- A dark pane that hides a depth camera's body in a robot's head and leaves only its lenses to be seen.
- Datum: the middle of the camera's face, which measures 124 × 29 with round ends.
- Four lenses on the centre line at x = −45, −9, 10 and 45. Each sits 2 mm deep in a cone that opens to 12 mm at the face. The pane may not cut into a view of 50° to either side, or bend or reflect the light.
- The head has an opening of 112 × 20 with round ends in front of the camera. Its inner face lies 2 mm ahead of the camera's face, and the pane is held there.
- It shouldn't touch the camera.
- Wiped clean from outside; no load.
- 300 a year.

Clear panes in front of a stereo camera add reflections and shift the image, so this one has a hole for each lens and is otherwise opaque. Black acrylic is glossy as delivered and needs no finish, and the laser cuts outline and holes in one pass with clean edges.

The outline is 118 × 26 mm with round ends, 3 mm larger than the opening all round. That rim is the gluing face, behind the head's wall and out of sight.

The sheet is 1.5 mm thick. Against the wall, it leaves 0.5 mm to the camera. The holes are 12 mm, like the mouths of the lens cones. Seen from a lens, the pane's front edge lies 4 mm ahead and 6 mm out, an angle of 56°, so it stays outside the 50° view. The holes follow the uneven spacing of the lenses.

CAD program (FreeCAD, mm):

```python
"""Camera window."""

import FreeCAD as App
import Part
from FreeCAD import Vector

WINDOW_W = 112
WINDOW_H = 20
WINDOW_T = 1.5
LENS_X = (-45, -9, 10, 45)


def drill(shape, places, d, depth):
    return shape.cut([Part.makeCylinder(d / 2, depth, p, Vector(0, 0, -1)) for p in places])


def window_slot(z, depth, grow=0):
    r = WINDOW_H / 2 + grow
    x = WINDOW_W / 2 + grow - r
    slot = Part.Wire([
        Part.LineSegment(Vector(-x, -r, z), Vector(x, -r, z)).toShape(),
        Part.Arc(Vector(x, -r, z), Vector(x + r, 0, z), Vector(x, r, z)).toShape(),
        Part.LineSegment(Vector(x, r, z), Vector(-x, r, z)).toShape(),
        Part.Arc(Vector(-x, r, z), Vector(-x - r, 0, z), Vector(-x, -r, z)).toShape(),
    ])
    return Part.Face(slot).extrude(Vector(0, 0, depth))


def make_camera_window():
    pane = window_slot(0.5, WINDOW_T, 3)
    return drill(pane, [Vector(x, 0, 0.5 + WINDOW_T) for x in LENS_X], 12, WINDOW_T)


result = make_camera_window()
Part.show(result)
```
